The base of a small printing stage holds two 6 mm rails on which a carriage moves 45 mm. From the column's axis (x forward) and the base's underside, the rails lie at y = ±48, z = 27, and the carriage's sliders with their bushes sweep x = -96.5 to -13.5 between the rails' supports. The carriage's floor, at z = 36, passes over the front supports, its motor's shelf, at z = 31 and from y = -40 inward, passes between the rear ones, and its pinion reaches down to z = 10.5. A 200 °C block and its leads sweep forward from x = -30.5, within y = ±39.4 and down to the underside, and must stay clear. A rack lies with its back at z = 9, centred on x = -71, pitch line at y = -32, and needs 0.4 mm of setting either way; three M4 levelling bolts stand at (-50, ±24) and (-95, 0), and a limit switch at (-103.7, -48, 44.5). The carriage weighs 9 N and the rack takes 14 N; two bases a year.

The loads are small, and the shape is a plate with posts, so it is printed flat in PETG and only the rail holes are reamed.

The plate is 10 mm thick. It runs from x = -106 to -3: the sliders' sweep, a 9 mm post at each end, and 0.5 to 1.5 mm of room. A bay from x = -35 forward, 82 mm wide, clears the hot block by 4.5 mm at its nearest; how warm that edge gets must be tested.

The bay leaves two arms 16 mm wide. With 5 N on a front post, 27.5 mm from the arm's root, an arm bends about 0.01 mm, so it needs no rib.

The rack's tab slides in a channel, and its screw passes a slot 0.8 mm longer than its width. Pockets 7.4 mm wide stop the levelling bolts' heads from turning.

The model, in build123d:

```python
"""Stage base."""

import math
from collections import defaultdict, namedtuple
from build123d import *

X, Y, Z = Vector(1, 0, 0), Vector(0, 1, 0), Vector(0, 0, 1)
BOTH = (-1, 1)
BASE = (Align.CENTER, Align.CENTER, Align.MIN)
CUT = Mode.SUBTRACT
Bore = namedtuple("Bore", "mouth way d depth lead", defaults=[0])  # way points into the material; lead is the mouth's chamfer
Grub = namedtuple("Grub", "tip way wall")  # a set screw: where it bears, the way out, and the wall that it passes
LEAD_IN = 0.4
PUSH = 0.1  # a side, between the rack's tab and its channel
M2_CLEAR, M3_CLEAR, M4_CLEAR = 2.4, 3.4, 4.5
M3_PILOT = 2.5
M3_INSERT = 4
M3_INSERT_L = 3
SHORT_GRUB = 4
RAIL_D = 6
LEVELLERS = [(-50, -24), (-50, 24), (-95, 0)]
TRAVEL = 45
STAGE_X, STAGE_Y, STAGE_T = (-106, -3), 57, 10
STAGE_BAY_X = -35  # the bay's edge stays clear of the hot block when that is parked at home
POST_T, POST_IN, POST_Z, POST_BLENDS = 9, 41, 34, (3, 1)
LEVELLER_POCKET, LEVELLER_FLOOR = (8.6, 7.4), 5  # keeps a bolt's head from turning
Y_RAIL_Y = 48
Y_RAIL_Z = 27
SLIDER_X = (-72.5, -37.5)
Y_MOTOR = (-78, -20, 35)
MODULE = 1
PINION_TEETH = 24
PINION_R = MODULE * PINION_TEETH / 2
RACK_TEETH = 22
RACK_BACK = 8.5
RACK_TAB_W = 15
RACK_TAB_END = 20
RACK_HOLE = 14.5
RACK_FILLET = 2.5  # left by the end mill
RACK_WALL, RACK_SET = 9, 0.4  # a rack is screwed on from behind through a slot, and slides so far each way to set its mesh
RACK_L = round(RACK_TEETH * math.pi * MODULE)
Y_RACK = Vector(-71, Y_MOTOR[1] - PINION_R, RACK_WALL)  # the pitch line's middle, on the rack's back face
SWITCH_PITCH = 9.5
SWITCH_LUG_T = 5
SWITCH_PRESSED = 8.7  # the lever's tip above the holes at the end of travel
Y_SWITCH = (SLIDER_X[0] - TRAVEL / 2 - SWITCH_PRESSED, -48, 44.5)
POSTS_X = (STAGE_X[0] + POST_T / 2, STAGE_X[1] - POST_T / 2)
STAGE_SEATS = [Bore(Vector(x + POST_T / 2, s * Y_RAIL_Y, Y_RAIL_Z), -X, RAIL_D, POST_T, LEAD_IN) for s in BOTH for x in POSTS_X]
STAGE_GRUBS = [Grub(Vector(x, s * (Y_RAIL_Y + RAIL_D / 2), Y_RAIL_Z), Y * s, STAGE_Y - Y_RAIL_Y - RAIL_D / 2) for s in BOTH
               for x in POSTS_X]


def facing(at, way, side=None):
    """A place whose z points along way, and whose x along side."""
    return Plane(origin=Vector(at), z_dir=way, x_dir=side).location


def block(x, y, z, mode=Mode.ADD):
    """A box between two values of x, of y and of z; a single value stands for plus and minus that much."""
    spans = [sorted(span) if isinstance(span, tuple) else (-span, span) for span in (x, y, z)]
    with Locations(tuple(low for low, _ in spans)):
        Box(*(high - low for low, high in spans), align=Align.MIN, mode=mode)


def bore(holes):
    sizes = defaultdict(list)
    for hole in holes:
        sizes[hole.d, hole.depth, hole.lead].append(facing(hole.mouth, hole.way))
    for (d, depth, lead), places in sizes.items():
        with Locations(*places):
            Cylinder(d / 2, depth, align=BASE, mode=CUT)
            if lead:
                Cone(d / 2 + lead, d / 2, lead, align=BASE, mode=CUT)


def slot(mouth, way, along, length, width, depth):
    """A hole with round ends."""
    with BuildSketch(mode=Mode.PRIVATE) as outline:
        SlotOverall(length, width)
    extrude(facing(mouth, way, along) * outline.sketch, depth, dir=way, mode=CUT)


def grub_holes(grubs):
    """A long set screw starts in a countersink and forms its own thread; a wall too thin for that takes an insert and a short one."""
    holes = []
    for tip, way, wall in grubs:
        sizes = [(M3_PILOT, wall + 1, LEAD_IN)] if wall > SHORT_GRUB else [(M3_INSERT, M3_INSERT_L), (M3_CLEAR, wall + 1)]
        holes += [Bore(tip + way * wall, -way, *size) for size in sizes]
    return holes


with BuildPart() as base:
    with BuildSketch() as plan:
        with Locations((sum(STAGE_X) / 2, 0)):
            Rectangle(STAGE_X[1] - STAGE_X[0], 2 * STAGE_Y)
        with Locations((STAGE_BAY_X, 0)):  # bay for the hot end
            Rectangle(-STAGE_BAY_X, 2 * POST_IN, align=(Align.MIN, Align.CENTER), mode=CUT)
        fillet(plan.vertices().group_by(Axis.X)[1], 8)
    extrude(amount=STAGE_T)
    chamfer(base.faces().sort_by(Axis.Z)[0].edges(), 0.8)
    for x in POSTS_X:
        for s in BOTH:
            block((x - POST_T / 2, x + POST_T / 2), (s * POST_IN, s * STAGE_Y), (STAGE_T, POST_Z))
    for x, r in zip(POSTS_X, POST_BLENDS):
        roots = base.edges().filter_by_position(Axis.Z, STAGE_T - 0.1, STAGE_T + 0.1)
        roots = roots.filter_by_position(Axis.X, max(x - POST_T, STAGE_X[0] + 1), min(x + POST_T, STAGE_X[1] - 1))
        fillet(roots.filter_by(lambda edge: POST_IN - 0.1 < abs(edge.center().Y) < STAGE_Y - 0.1), r)
    # a shallow seat for the rack, and a channel in which its tab slides
    seat = (Y_RACK.Z, STAGE_T + POST_BLENDS[0])
    block((STAGE_X[0], Y_RACK.X + RACK_L / 2 + 0.3), (-POST_IN, Y_RACK.Y + 2), seat, CUT)
    for half, reach in ((RACK_TAB_W / 2 + RACK_FILLET, RACK_BACK + RACK_FILLET), (RACK_TAB_W / 2, RACK_TAB_END)):
        block((Y_RACK.X - half - PUSH, Y_RACK.X + half + PUSH), (Y_RACK.Y - reach - RACK_SET, Y_RACK.Y), seat, CUT)
    slot(Y_RACK - Y * RACK_HOLE, -Z, Y, M3_CLEAR + 2 * RACK_SET, M3_CLEAR, RACK_WALL)
    with Locations(*[(x, y, LEVELLER_FLOOR) for x, y in LEVELLERS]):
        Box(*LEVELLER_POCKET, STAGE_T, align=BASE, mode=CUT)
    bore([Bore(Vector(x, y, 0), Z, M4_CLEAR, LEVELLER_FLOOR) for x, y in LEVELLERS])
    x, y, z = Y_SWITCH
    block((STAGE_X[0], STAGE_X[0] + POST_T), (y, y + SWITCH_LUG_T), (POST_Z, z + 9))
    bore([Bore(Vector(x, y, z + t * SWITCH_PITCH / 2), Y, M2_CLEAR, SWITCH_LUG_T) for t in BOTH])
    bore(STAGE_SEATS + grub_holes(STAGE_GRUBS))

result = base.part
```
